On the side of a drone's battery box we need a mount for the load release. Origin: the strap ring's centre line, at the height of the mount's top face. "Out" is away from the box.

- **Box side:** 11.6 mm inward at this height, leaning 16° with its top inward. It has 3.3 mm rivet holes 20 mm forward and 28 mm aft, 12 mm up.
- **Ring:** 12 × 1.9 mm, rises from below.
- **Latch block:** stands on top, 18 mm wide, from 6.5 mm inward to 17.6 mm out. Two M3 threads, 10 mm apart, are 10 mm out.
- **Servo:** output axis 28.5 mm out and 9.5 mm aft. The case, 40.4 × 20 mm, is centred 10.1 mm further aft and hangs 27 mm below its ears, whose holes are 49.5 × 10 mm apart. Its lead leaves at the forward end.
- **Landing leg:** 17.5 mm tube against the box side, 54 mm aft.

The ring pulls down with 120 N. Outdoors; 600 a year.

All the parts share one level, so a single bent bracket of 1.5 mm 5052-H32 holds them in register. The laser cuts every opening in one pass, which fixes the servo's crank relative to the latch.

A 20 mm flange lies along the leaning box side and takes two rivets. The 120 N acts only 11.6 mm from it: 1.4 N m over a 64 mm wide bend, about 57 MPa. The rivets sit 12 mm above the shelf, so together they see about 116 N of pull.

The servo drops through a 40.9 × 20.5 mm window with a notch for its lead. Two screws at opposite corners hold it. The aft ear lies beyond the landing leg, so the shelf is narrow beside the box and widens only further out, passing the leg with about 9 mm to spare.

The ring's slot is 14.2 × 5.2 mm, which guides the ring up into the latch block. The shelf is tumbled and powder coated.

The part in CadQuery (millimetres):

```python
"""Servo shelf. The brief's origin lies at (-2, -135, -175) here; x runs aft, y inward to the box, and z up."""

import math
import cadquery as cq

LEG_D = 17.462
SPLAY = 16
SKID_Y = 197
SKID_Z = -400
SHEET = 1.52
BEND_R = 1.6
SHELF_Z, SHELF_EDGE, SHELF_SPAN, SHELF_FLANGE, SHELF_RIVETS = -175, -178, (-30, 34), 20, (-22, 26)
SERVO = (40.4, 20, 36.7)
SERVO_AT = (7.5, -163.5)
SERVO_SHAFT = 10.1
SERVO_HOLES = (49.5, 10)
PIN_X = -2
LATCH_Y = (-152.6, -128.5)
LATCH_SLOT = (13.2, 4.2)
LATCH_SCREW = (5, -145)
RING_Y = -135


def sin(angle):
    return math.sin(math.radians(angle))


def cos(angle):
    return math.cos(math.radians(angle))


def tan(angle):
    return math.tan(math.radians(angle))


def leg_y(z):
    return SKID_Y - (z - SKID_Z) * tan(SPLAY)


def box_y(z, depth=0):
    """Half width of the battery box, whose sides lie against the legs; depth: under its skin."""
    return leg_y(z) - (LEG_D / 2 + depth) / cos(SPLAY)


SERVO_MIDDLE = SERVO[0] / 2 - SERVO_SHAFT
SERVO_SCREWS = [(SERVO_AT[0] + SERVO_MIDDLE + s * SERVO_HOLES[0] / 2, SERVO_AT[1] + s * SERVO_HOLES[1] / 2) for s in (-1, 1)]
LATCH_SCREWS = [(PIN_X + s * LATCH_SCREW[0], LATCH_SCREW[1]) for s in (-1, 1)]
SHELF_RIVET_Z = SHELF_Z + 0.6 * SHELF_FLANGE

top, under = SHELF_Z + SHELF_FLANGE, SHELF_Z - SHEET
top_y = -box_y(top, -SHEET / 2)
across = (cos(SPLAY) * SHEET / 2, sin(SPLAY) * SHEET / 2)
inner = (-box_y(SHELF_Z, -SHEET), SHELF_Z)
outer = (-box_y(under), under)
middle_x = sum(SHELF_SPAN) / 2

# the bent sheet: flange against the box, and the floor
bent = (
    cq.Workplane("YZ", origin=(SHELF_SPAN[0], 0, 0))
    .polyline([
        (top_y - across[0], top + across[1]),
        inner,
        (LATCH_Y[0], SHELF_Z),
        (LATCH_Y[0], under),
        outer,
        (top_y + across[0], top - across[1]),
    ])
    .close()
    .extrude(SHELF_SPAN[1] - SHELF_SPAN[0])
    .edges(cq.selectors.NearestToPointSelector((middle_x, *inner)))
    .fillet(BEND_R)
    .edges(cq.selectors.NearestToPointSelector((middle_x, *outer)))
    .fillet(BEND_R + SHEET)
)

floor = cq.Workplane("XY", origin=(0, 0, SHELF_Z))
ledge = (
    floor.polyline([
        (SHELF_SPAN[0], LATCH_Y[0]),
        (SERVO_SCREWS[0][0] - 6, SHELF_EDGE),
        (SERVO_SCREWS[1][0] + 6, SHELF_EDGE),
        (SERVO_SCREWS[1][0] + 6, LATCH_Y[0] + 2),
        (SHELF_SPAN[1], LATCH_Y[0] + 2),
        (SHELF_SPAN[1], LATCH_Y[0]),
    ])
    .close()
    .extrude(-SHEET)
    .edges("|Z and >X")
    .fillet(3)
)

servo = floor.pushPoints([(SERVO_AT[0] + SERVO_MIDDLE, SERVO_AT[1])]).rect(SERVO[0] + 0.5, SERVO[1] + 0.5).extrude(-SHEET)
# lets the servo's lead pass
lead = floor.pushPoints([(SERVO_AT[0] - SERVO_SHAFT, SERVO_AT[1])]).rect(3.5, 5).extrude(-SHEET)
# guides the ring up to the pin
ring = floor.pushPoints([(PIN_X, RING_Y)]).slot2D(LATCH_SLOT[0] + 1, LATCH_SLOT[1] + 1).extrude(-SHEET)
servo_screws = floor.pushPoints(SERVO_SCREWS).circle(4.3 / 2).extrude(-SHEET)
latch_screws = floor.pushPoints(LATCH_SCREWS).circle(3.3 / 2).extrude(-SHEET)

# rivets through the flange, square to the box's side
rivets = (
    cq.Workplane(cq.Plane((0, -box_y(SHELF_RIVET_Z), SHELF_RIVET_Z), (1, 0, 0), (0, -cos(SPLAY), sin(SPLAY))))
    .pushPoints([(x, 0) for x in SHELF_RIVETS])
    .circle(3.3 / 2)
    .extrude(2 * SHEET + 0.5, both=True)
)

result = (
    bent.union(ledge)
    .cut(servo)
    .cut(lead)
    .cut(ring)
    .cut(servo_screws)
    .cut(latch_screws)
    .cut(rivets)
)
```
